- One of a pair that takes the push of a lift cylinder into the lifting frame of a pallet truck.
- Datum: the axis of the 25 mm pin at the cylinder's head.
- Frame plate: its front face is 78 mm behind the axis.
- Cylinder head: 29 mm wide; the pair stands 31 mm apart inside. The barrel, 60 mm in diameter, ends 40 mm below the axis when closed.
- Wall between cylinder and plate: the pair passes a slot 68 mm wide. At full lift the slot's top is 56 mm above the axis, and 25 mm must stay free for fingers.
- The pin has a vertical 5 mm cross hole at mid-thickness of the lug.
- Load: 27.5 kN upwards on the pair when the relief valve opens.
- 400 a year, indoors.

The cylinder pushes 78 mm in front of the plate, so each lug is a bracket in bending. I cut it by laser from 12 mm S355 and ream the bore. The pair is then 55 mm wide and has 6.5 mm a side in the slot.

The boss is 56 mm high, 28 mm above the axis, which leaves 28 mm under the slot's top. Half the load is 13.75 kN. Where the arm meets the leg, 35 mm from the pin, 12 × 56 mm sees at most 77 MPa.

The leg then runs down the plate to a weld length of 228 mm, which spreads the moment. It tapers to 20 mm at its foot and stays behind the cylinder's barrel. A 5 mm hole through the boss takes the pin's lock.

The model, in FreeCAD:

```python
"""Ram lug, seen from the side with the lifting frame down: x runs back from the wall's rear face, y up from the floor. The pin's axis lies at (-50, 420)."""

import math
import FreeCAD as App
import Part
from FreeCAD import Vector


def sin(degrees):
    return math.sin(math.radians(degrees))


def cos(degrees):
    return math.cos(math.radians(degrees))


def polar(radius, angle, centre=(0, 0)):
    return (centre[0] + radius * cos(angle), centre[1] + radius * sin(angle))


LEAD_IN = 0.5
DOOR_T = 3
HEEL_FRONT = DOOR_T + 25  # least gap to the rear wall and its door: room for a finger to ISO 13854
PIN_BORE = 25
LOCK_D = 5
LUG_T = 12
RAM_LUG_R = 28
RAM_Y, RAM_LOW, RAM_CLOSED = -50, 100, 320
RAM_HEAD = (RAM_Y, RAM_LOW + RAM_CLOSED)


def outline(*corners):
    """A face through corners (x, y) or (x, y, radius)."""
    points = [Vector(corner[0], corner[1], 0) for corner in corners]
    bends = []
    for i, corner in enumerate(corners):
        point = points[i]
        if len(corner) == 2:
            bends.append((point,))
            continue
        radius = corner[2]
        back = (points[i - 1] - point).normalize()
        ahead = (points[(i + 1) % len(points)] - point).normalize()
        half = back.getAngle(ahead) / 2
        inward = (back + ahead).normalize()
        reach = radius / math.tan(half)
        middle = point + inward * (radius / math.sin(half) - radius)
        bends.append((point + back * reach, middle, point + ahead * reach))

    edges = []
    for i, bend in enumerate(bends):
        edges.append(Part.LineSegment(bends[i - 1][-1], bend[0]).toShape())
        if len(bend) == 3:
            edges.append(Part.Arc(*bend).toShape())
    return Part.Face(Part.Wire(edges))


def bores(shape, d, thickness, at=((0, 0),)):
    """Reamed holes through a plate, with a lead-in at both mouths."""
    for x, y in at:
        shape = shape.cut(Part.makeCylinder(d / 2, thickness, Vector(x, y, 0)))
        shape = shape.cut(Part.makeCone(d / 2 + LEAD_IN, d / 2, LEAD_IN, Vector(x, y, 0)))
        shape = shape.cut(Part.makeCone(d / 2, d / 2 + LEAD_IN, LEAD_IN, Vector(x, y, thickness - LEAD_IN)))
    return shape


def lock_place(lock, height):
    """Where a spring pin enters: at its angle from the pivot pin, on the plate's edge. Its direction points out."""
    pin, edge, angle, _ = lock
    return Vector(*polar(edge, angle, pin), height), Vector(cos(angle), sin(angle), 0)


def lock_holes(shape, height, *locks):
    for lock in locks:
        place, out = lock_place(lock, height)
        shape = shape.cut(Part.makeCylinder(LOCK_D / 2, lock[-1] + 6, place - out * (lock[-1] + 3), out))
    return shape


RAM_HEAD_LOCK = (RAM_HEAD, RAM_LUG_R, 90, 2 * RAM_LUG_R)

(y, z), r = RAM_HEAD, RAM_LUG_R
lug = outline((HEEL_FRONT, z - 200), (HEEL_FRONT, z + r), (y - r, z + r, 16), (y - r, z - r, 16), (-15, z - r, 10), (HEEL_FRONT - 20, z - 200)).extrude(Vector(0, 0, LUG_T))
lug = bores(lug, PIN_BORE, LUG_T, [RAM_HEAD])
lug = lock_holes(lug, LUG_T / 2, RAM_HEAD_LOCK)

result = lug
Part.show(result)
```
